During leg training, the arm cranks of a therapy trainer are locked so that patients can hold on to them. This part sits on the arm shaft and gives the lock something to enter. It also keeps the shaft from sliding toward the left bearing.

Distances run along the shaft from that bearing's inner ring, toward the middle:
- Shaft: 20 mm, with a 5 mm cross hole at 20 mm, square to the crank arms.
- Lock pin: 5 mm, at 9 mm, pointing at the shaft's axis. It advances 6 mm beyond its guide's end.
- In the locked position the pin lies 92° anticlockwise from the right crank arm, seen from the right.
- Fixed parts: the pin's guide ends 19 mm from the axis, a gearbox passes at 20 mm, and the bearing's outer ring, 42 mm across, and its housing are level with the inner ring, which is 27 mm across.
- Load: 250 N on a grip at 110 mm radius.
- Quantity: 600 a year.

A grip load of 250 N at 110 mm puts 27.5 N m on the lock. The further out the pin bites, the lower its force, but the guide ends at 19 mm. I make the collar 36 mm across, which leaves 1 mm to the guide and 2 mm to the gearbox. At the collar's surface the pin then takes 27.5 / 0.018 = 1.5 kN, or 78 MPa in shear.

The lock hole is 5.3 mm wide and 6 mm deep, so the pin enters easily and doesn't bottom. There is only one, 92° from the right crank, because only one locked position is wanted.

A 26 mm nose, 3 mm long, touches just the bearing's inner ring and holds the wide part off the fixed outer ring. On the other side a 30 mm neck takes the 5 mm cross pin, which carries the torque to the shaft.

The piece is round apart from two holes, so it is turned from free-cutting steel and drilled in a jig, then zinc-plated.

The part in CadQuery (millimetres):

```python
"""Lock collar. z runs along the shaft to the right, from midway between the bearings, so the left bearing's inner ring is at z = -41; x points along the right crank arm."""

import math
import cadquery as cq

B6004 = (20, 42, 12)
HEAD_TILT = 12
BLOCK_X = 41
LOCK_X, LOCK_D, LOCK_HOLE_D, LOCK_TRAVEL, SHAFT_PIN_D = -32, 36, 5.3, 6, 5
LOCK_PIN_X = -21
ARM_COLLAR_D = 30
INNER_RING_D = 26
ARM_ANGLE = 14


def polar(centre, radius, angle):
    return centre[0] + radius * math.cos(math.radians(angle)), centre[1] + radius * math.sin(math.radians(angle))


SHAFT_R = B6004[0] / 2
LOCK_PROFILE = [(SHAFT_R, 0.4 - BLOCK_X), (SHAFT_R + 0.4, -BLOCK_X), (INNER_RING_D / 2, -BLOCK_X), (INNER_RING_D / 2, LOCK_X - 6), (LOCK_D / 2, LOCK_X - 6), (LOCK_D / 2, LOCK_X + 6),
                (ARM_COLLAR_D / 2, LOCK_X + 6), (ARM_COLLAR_D / 2, LOCK_PIN_X + 5.5), (SHAFT_R + 0.4, LOCK_PIN_X + 5.5), (SHAFT_R, LOCK_PIN_X + 5.1)]
LOCK_HOLE_ANGLE = 90 + ARM_ANGLE - HEAD_TILT  # from the right crank, which locks toward the user at ARM_ANGLE

collar = cq.Workplane("XZ").polyline(LOCK_PROFILE).close().revolve(360, (0, 0), (0, 1))

shaft_pin_hole = (
    cq.Workplane("XZ", origin=(0, 0, LOCK_PIN_X))
    .circle(SHAFT_PIN_D / 2)
    .extrude(LOCK_D / 2, both=True)
)

lock_hole_plane = cq.Plane(
    origin=(*polar((0, 0), LOCK_D / 2, LOCK_HOLE_ANGLE), LOCK_X),
    xDir=(0, 0, 1),
    normal=(*polar((0, 0), 1, LOCK_HOLE_ANGLE), 0),
)
lock_hole = cq.Workplane(lock_hole_plane).circle(LOCK_HOLE_D / 2).extrude(-LOCK_TRAVEL)

result = collar.cut(shaft_pin_hole).cut(lock_hole)
```
